Job: close the electronics bay on the side of a drone, and let its heat out.

The bay is a box 144 x 52 mm outside, with 4 mm corners and 1.5 mm walls. Datum is the middle of its open face, with x along the length and the roof edge at y -26. Four M2 threads wait at (+-67.6, +-21.6), in 6.4 mm bosses flush with that face.

Two motor-lead sockets sit in open notches of the roof at x +-42. They are 22.2 mm wide over their ears, and stop 0.2 mm short of the open face. The lid must keep them from sliding out.

Two speed controllers, centred at x +-48 behind the lid, are cooled by air that enters through slots in the bay's floor. There is no fan, and the aircraft flies only in dry weather. The lid comes off for service. 50 a year.

A flat lid does most of this. It is 144 x 52 mm and 1.5 thick, matching the bay's outline. Its inner face stands 0.2 mm from the lead sockets, so it shuts them into their notches without further parts.

A lip 1.5 mm deep and 1.2 wide locates it, with 0.3 mm of play all round. The lip is left out at the corners, where the screw bosses are, and over 23.2 mm at each lead socket.

Warm air leaves through two groups of six slots, each 32 x 3 mm, in front of the speed controllers. Together they open about 1,100 mm2. Such openings are acceptable because the aircraft stays out of rain. Four 2.4 mm holes take the M2 screws.

It is sintered PA12, built on edge, since a thin plate stays flatter that way.

CAD program (CadQuery, mm):

```python
"""Bay lid. Origin: middle of its inner face. A lip locates it in the bay, and it shuts the phase sockets in"""

import cadquery as cq

BAY_L = 144
BAY_BOTTOM = -36
BAY_TOP = 16
BAY_T = 1.5
LID_SCREWS = [(side * (BAY_L / 2 - 4.4), z) for side in (-1, 1) for z in (BAY_BOTTOM + 4.4, BAY_TOP - 4.4)]
ESC_X = 48
PHASE_EARS = 22.2
PHASE_X = 42
M2_CLEAR = 2.4

height = BAY_TOP - BAY_BOTTOM
lid = (
    cq.Workplane("XY")
    .rect(BAY_L, height)
    .extrude(BAY_T)
    .edges("|Z")
    .fillet(4)
    .faces(">Z")
    .edges()
    .chamfer(0.5)
)
lip = (
    cq.Workplane("XY")
    .rect(BAY_L - 2 * BAY_T - 0.6, height - 2 * BAY_T - 0.6)
    .rect(BAY_L - 2 * BAY_T - 3, height - 2 * BAY_T - 3)
    .extrude(-1.5)
    .cut(cq.Workplane("XY").rarray(BAY_L, height, 2, 2).rect(18, 18).extrude(-1.5))
    .cut(
        cq.Workplane("XY")
        .pushPoints([(-PHASE_X, -height / 2), (PHASE_X, -height / 2)])
        .rect(PHASE_EARS + 1, 18)
        .extrude(-1.5)
    )
)
vents = (
    cq.Workplane("XY")
    .pushPoints([(side * (ESC_X - 3) + 6 * (i - 2.5), 0) for side in (-1, 1) for i in range(6)])
    .slot2D(32, 3, 90)
    .extrude(BAY_T)
)
screws = (
    cq.Workplane("XY")
    .pushPoints([(x, (BAY_TOP + BAY_BOTTOM) / 2 - z) for x, z in LID_SCREWS])
    .circle(M2_CLEAR / 2)
    .extrude(BAY_T)
)

result = lid.union(lip).cut(vents).cut(screws)
```
